- The middle shaft of a four-speed gearbox. Two gear clusters slide along it and turn with it.
- Datum: the outer face of the left bearing. Bearings 6208 (40 mm bore, 18 mm wide) lie at 0 to 18 and 511 to 529 mm.
- Clusters: 90 mm long, with involute splines of 30 teeth, module 1.5, 20 degrees; inner diameter 42.6 mm, outer diameter 48.6 mm. One moves between 42 and 187 mm, the other between 342 and 487.
- Assembly: the clusters already lie in the case, and the shaft is pushed through them endwise before its bearings go on.
- Peak torque 74.1 x 1.25 x 56/34 = 153 N m. In third gear a tooth force of 153 / 0.0675 / cos 20° = 2.4 kN acts at 354 mm.
- Up to 1,508 r/min in splashed oil. Gears are shifted by hand at standstill.
- 60 a year.

Both clusters must slide over the shaft and the shaft must pass through them, so nothing on it may stand above the splines. I run one spline, 48 mm across, over the whole 493 mm between the bearings. The ends of its teeth serve as shoulders for the bearings, in place of collars.

The journals are 40 mm and the spline's root is 41.25 mm. The hob therefore runs out at both ends without touching them.

Stiffness matters more than strength. In third gear the shaft bends by F a² b² / (3 E I L) = 2,410 x 345² x 166² / (3 x 210,000 x 142,000 x 511) = 0.17 mm at peak torque. A 30 mm shaft would bend 3.6 times as far.

42CrMo4 is turned, hobbed and then nitrided. That gives the sliding flanks a hard skin with little distortion, which a shaft this slender needs. The journals are ground last, with undercuts 3 mm wide for the wheel. The splines have 0.1 mm of play so that the clusters move by hand.

CAD program (FreeCAD, mm):

```python
"""Layshaft, along Z; the brief's datum, the outer face of the left bearing, lies at z = 58."""

import math
import FreeCAD as App
import Part
from FreeCAD import Vector

Z = Vector(0, 0, 1)
RUN = 0.05  # clearance of running and sliding fits, off the shaft
RING_PRESS = 0.01  # interference of a bearing's turning ring: journal k6, or seat M7
QUENCH_R = 0.5
UNDERCUT = (3, 0.6)  # beside ground seats: width, depth
CENTRE_D = 8  # centre holes, DIN 332 A
PRESSURE_ANGLE = 20
HOB_TIP = 0.3
SPLINES = 30
SPLINE_MODULE = 1.5
SPLINE_D = 48
BEARINGS = {6208: (40, 80, 18), 6210: (50, 90, 20), 6212: (60, 110, 22), 6307: (35, 80, 21)}
LEFT_BEARING_X = 58
RIGHT_BEARING_X = 569


def turned(start, steps, edge=1.0):
    """A stepped shaft along Z with chamfered ends; each step is (diameter, where it ends), and may add a chamfer for its shoulders."""
    points, z, sizes = [(0, start)], start, [0, *(step[0] for step in steps), 0]
    for before, (d, end, *lead), after in zip(sizes, steps, sizes[2:]):
        first, last = (sum(lead) * (d - other >= 2 * sum(lead)) if other else edge for other in (before, after))
        points += [(d / 2 - first, z), (d / 2, z + first), (d / 2, end - last), (d / 2 - last, end)]
        z = end
    corners = [Vector(x, 0, z) for x, z in dict.fromkeys([*points, (0, z)])]
    profile = Part.Face(Part.makePolygon([*corners, corners[0]]))
    return profile.revolve(Vector(0, 0, 0), Z, 360)


def undercut(d, shoulder, way):
    """Room for the grinding wheel's corner, with rounded roots."""
    wide, deep = UNDERCUT
    floor, top = d / 2 - deep, d / 2 + deep
    bend = QUENCH_R * (1 - math.sqrt(0.5))

    def at(x, along):
        return Vector(x, 0, shoulder + way * along)

    edges = [
        Part.LineSegment(at(top, wide), at(floor + QUENCH_R, wide)),
        Part.Arc(at(floor + QUENCH_R, wide), at(floor + bend, wide - bend), at(floor, wide - QUENCH_R)),
        Part.LineSegment(at(floor, wide - QUENCH_R), at(floor, QUENCH_R)),
        Part.Arc(at(floor, QUENCH_R), at(floor + bend, bend), at(floor + QUENCH_R, 0)),
        Part.LineSegment(at(floor + QUENCH_R, 0), at(top, 0)),
        Part.LineSegment(at(top, 0), at(top, wide)),
    ]
    profile = Part.Face(Part.Wire([edge.toShape() for edge in edges]))
    return profile.revolve(Vector(0, 0, 0), Z, 360)


def centre_hole(z, way, d=CENTRE_D):
    return Part.makeCone(d / 2, 0, d / 2 * math.sqrt(3), Vector(0, 0, z), Z * way)


def tooth_gaps(teeth, phase, module, backlash, start, end):
    """The gaps that a hob leaves in a spur gear with one tooth at the phase angle."""
    tip = HOB_TIP * module
    r, alpha, deep = module * teeth / 2, math.radians(PRESSURE_ANGLE), 1.25 * module - tip
    half = math.pi * module / 4 + backlash / 2
    corner = half - deep * math.tan(alpha) - tip / math.cos(alpha)

    def contact(reach, slope, roll):
        point = Vector(r - reach * math.sin(slope), reach * math.cos(slope), 0)
        return App.Rotation(Z, math.degrees(roll / r)).multVec(point)

    inner, outer = deep / math.sin(alpha) + tip, r * math.sin(alpha) - math.sqrt((r + 1.1 * module) ** 2 - (r * math.cos(alpha)) ** 2)
    root = [contact(deep / math.sin(slope) + tip, slope, corner - deep / math.tan(slope)) for slope in (math.pi / 2, 2 * alpha, alpha)]
    flank = [contact(reach, alpha, half - reach / math.cos(alpha)) for reach in (0.45 * inner + 0.55 * outer, outer)]
    a = [Vector(p.x, p.y, start) for p in (*root, *flank)]
    b = [Vector(p.x, -p.y, start) for p in (*root, *flank)]
    edges = [
        Part.Arc(a[0], a[1], a[2]),
        Part.Arc(a[2], a[3], a[4]),
        Part.LineSegment(a[4], b[4]),
        Part.Arc(b[4], b[3], b[2]),
        Part.Arc(b[2], b[1], b[0]),
        Part.LineSegment(b[0], a[0]),
    ]
    gap = Part.Face(Part.Wire([edge.toShape() for edge in edges])).extrude(Z * (end - start))
    return [gap.rotated(Vector(0, 0, 0), Z, phase + (180 + 360 * i) / teeth) for i in range(teeth)]


journal, _, width = BEARINGS[6208]
left, end = LEFT_BEARING_X + width, RIGHT_BEARING_X + width
shaft = turned(LEFT_BEARING_X, [(journal + RING_PRESS, left), (SPLINE_D, RIGHT_BEARING_X, 0.5), (journal + RING_PRESS, end)])
# the seam of the turned faces lies in a gap, so that every tooth stays whole
shaft = shaft.rotated(Vector(0, 0, 0), Z, 180 / SPLINES)
shaft = shaft.cut(tooth_gaps(SPLINES, 0, SPLINE_MODULE, 2 * RUN, left, RIGHT_BEARING_X))
for shoulder, face, way in ((left, LEFT_BEARING_X, -1), (RIGHT_BEARING_X, end, 1)):
    shaft = shaft.cut(undercut(journal, shoulder, way))
    shaft = shaft.cut(centre_hole(face, -way))

result = shaft
Part.show(result)
```
